Insulate the winding of a small motor from its iron core. One piece goes on each end of the core, 40,000 a year. Datum: the core's end face, on the axis.

The core is 43 mm long and has eight poles, each 10 mm wide. The slots between them run from 28 to 37.3 mm from the axis, measured along a pole's centre line. Toward the bore, 49.15 mm across, each pole widens into a shoe that reaches 19.4° to either side of that line. A needle winds 31 turns of 0.95 mm enamelled wire on each pole, up to six layers deep.

At the rear end, each coil starts and ends on a barbed pin, 1.2 mm thick and 8 long, standing 27.9 mm out along the pole and 5 mm to either side. A ring-shaped circuit board lies 9 mm above the core and is soldered to all 16 pins. It must go on one way only.

The windings are class B, so expect 130 °C at the wire.

Wire tension and 130 °C call for a stiff, heat-resistant plastic, so this is moulded in PA6-GF30. One shape serves both ends; the front one simply leaves its pin holes empty.

An end plate carries a liner for each slot. The liners reach 21 mm in, so two pieces cover 42 of the core's 43 mm; over the last millimetre there is no plastic, but the liners' ends hold the taut wire about 1 mm off the iron, so enamel and air insulate. They are 1.35 mm thick at the root and taper to about 1 mm, for the mould. Edges under the wire are rounded to 1.3 mm.

Six layers stand about 7.6 mm above the core. A rim 9 mm high holds them in on the outside and carries the board. Guards 7 mm high hold the wire back from the bore.

Sixteen posts have 3.5 mm deep holes for the pins. Three pegs at uneven angles rise above the pins, so they lead the board on, and it fits in one position only. The gaps between them are 135°, 45° and 180°. With the third peg at 247.5° instead of 202.5° they would be 135°, 90° and 135°, the same from either side, and a board turned over would fit too. The board's designer is asked to move its third peg hole from 247.5° to 202.5° as well.

CAD program (CadQuery, mm):

```python
"""Slot insulator. An end plate with a liner for each slot, a rim, and on each shoe a guard with two posts for terminals. z = 0 lies on the stack."""

from math import cos, radians, sin, tan
import cadquery as cq

POLES = 8
POLE_W = 10
POLE_PITCH = 360 / POLES
SHOE_BACK, SHOE_ANGLE, YOKE_IN, SLOT_R = 28, 19.4, 37.3, 0.5
LINER_T, LINER_L, LINER_PLAY, LINER_DRAFT = 1.5, 21, 0.15, 0.5
RIM_IN, RIM_OUT, RIM_H, GUARD_W, GUARD_H = 36.1, 37.8, 9, 18, 7
PEG_D, PEG_H, PEG_R, PEG_ANGLES = 1.6, 3, 39.9, (22.5, 157.5, 202.5)  # three unequal gaps keep off a board turned over
TERMINAL_X, TERMINAL_Y, TERMINAL_POST_D = 27.9, 5, 3  # each end of a coil is wrapped twice round a pin
TERMINAL_D = 1.2
TERMINAL_DEPTH = 3.5


def turned(points, angle):
    """Points (x, y, ...) turned about the axis."""
    c, s = cos(radians(angle)), sin(radians(angle))
    return [(x * c - y * s, x * s + y * c, *rest) for x, y, *rest in points]


def slope(angle):
    return tan(radians(angle))


POLE_ANGLES = [k * POLE_PITCH for k in range(POLES)]
COIL_ENDS = [turned([(TERMINAL_X, -TERMINAL_Y), (TERMINAL_X, TERMINAL_Y)], a) for a in POLE_ANGLES]  # start, finish
TERMINAL_POINTS = [end for ends in COIL_ENDS for end in ends]
PEG_POINTS = [turned([(PEG_R, 0)], a)[0] for a in PEG_ANGLES]


def slot_corners(inset=0, radius=SLOT_R, tip=0):
    """The winding slot between the first two poles, from shoe tip to shoe tip; tip shortens the shoes."""
    shoe, side, yoke = SHOE_BACK + inset, POLE_W / 2 + inset, YOKE_IN - inset
    half = [(shoe, SHOE_BACK * slope(SHOE_ANGLE) - tip, 0), (shoe, side, radius), (yoke, side, radius)]
    return half + [(yoke, yoke * slope(POLE_PITCH / 2), radius)] + turned([(x, -y, r) for x, y, r in half[::-1]], POLE_PITCH)


def window_corners(growth=0):
    """The space inside a liner, open at the mouth of the slot."""
    inner = slot_corners(LINER_T - growth, 0, growth)
    mouth_x, mouth_y = SHOE_BACK - 2, inner[0][1]
    return [(mouth_x, mouth_y, 0), *inner, *turned([(mouth_x, -mouth_y, 0)], POLE_PITCH)]


def octagon_corners(apothem, radius):
    return [turned([(apothem, apothem * slope(POLE_PITCH / 2), radius)], a)[0] for a in POLE_ANGLES]


def profile(corners, z=0):
    """A closed wire through corners at height z, each rounded by its own radius."""
    wire = cq.Wire.makePolygon([cq.Vector(x, y, z) for x, y, _ in corners], close=True)
    for x, y, r in corners:
        if r:
            corner = min(wire.Vertices(), key=lambda v: (v.Center() - cq.Vector(x, y, z)).Length)
            wire = wire.fillet2D(r, [corner])
    return wire


def drafted(start_corners, end_corners, start, end):
    """A prism with sloping sides between two profiles at heights start and end."""
    return cq.Solid.makeLoft([profile(start_corners, start), profile(end_corners, end)], True)


def pin(d, start, end, angle):
    """A round boss of diameter d at height start, which narrows toward end."""
    return cq.Solid.makeCone(d / 2, d / 2 - (end - start) * slope(angle), end - start, cq.Vector(0, 0, start))


def at_poles(shape):
    return cq.Workplane("XY").polarArray(0, 0, 360, POLES).eachpoint(lambda loc: shape.moved(loc))


def at_points(shape, points):
    return cq.Workplane("XY").pushPoints(points).eachpoint(lambda loc: shape.moved(loc))


window = cq.Workplane("XY").add(profile(window_corners())).toPending().extrude(LINER_T)
insulator = (
    cq.Workplane("XY")
    .add(profile(octagon_corners(RIM_OUT, 2)))
    .add(profile(octagon_corners(SHOE_BACK - 0.3, 0)))
    .toPending()
    .extrude(LINER_T)
    .cut(at_poles(window.val()))
)

# The wire bends over round edges
window_l = YOKE_IN - SHOE_BACK - 2 * LINER_T
insulator = (
    insulator.faces(">Z").edges()
    .filter(lambda e: abs(e.Length() - window_l) < 0.01)
    .fillet(LINER_T - 0.2)
)

liner_taper = LINER_L * slope(LINER_DRAFT)
liner = drafted(
    slot_corners(LINER_PLAY, SLOT_R + 0.2, -1),
    slot_corners(LINER_PLAY + liner_taper, SLOT_R + 0.2 - liner_taper, -1),
    0,
    -LINER_L,
).cut(drafted(window_corners(), window_corners(liner_taper), 0, -LINER_L))

guard = (
    cq.Workplane("XY", origin=(SHOE_BACK + (LINER_T - 0.3) / 2, 0, LINER_T))
    .rect(LINER_T + 0.3, GUARD_W)
    .extrude(GUARD_H - LINER_T, taper=1)
)

rim_taper = (RIM_H - LINER_T) * slope(1)
rim = drafted(
    octagon_corners(RIM_OUT, 2), octagon_corners(RIM_OUT - rim_taper, 2 - rim_taper), LINER_T, RIM_H
).cut(
    drafted(octagon_corners(RIM_IN, 2), octagon_corners(RIM_IN + rim_taper, 2 + rim_taper), LINER_T, RIM_H)
)

insulator = (
    insulator
    .union(at_poles(liner))
    .union(at_poles(guard.val()))
    .union(cq.Workplane(obj=rim))
    .union(at_points(pin(PEG_D, RIM_H - 1, RIM_H + PEG_H, 3), PEG_POINTS))
    .union(at_points(pin(TERMINAL_POST_D, 0, GUARD_H, 1), TERMINAL_POINTS))
    .copyWorkplane(cq.Workplane("XY", origin=(0, 0, GUARD_H)))
    .pushPoints(TERMINAL_POINTS)
    .cskHole(TERMINAL_D, TERMINAL_D + 0.3, 60, depth=TERMINAL_DEPTH)
)

result = insulator
```
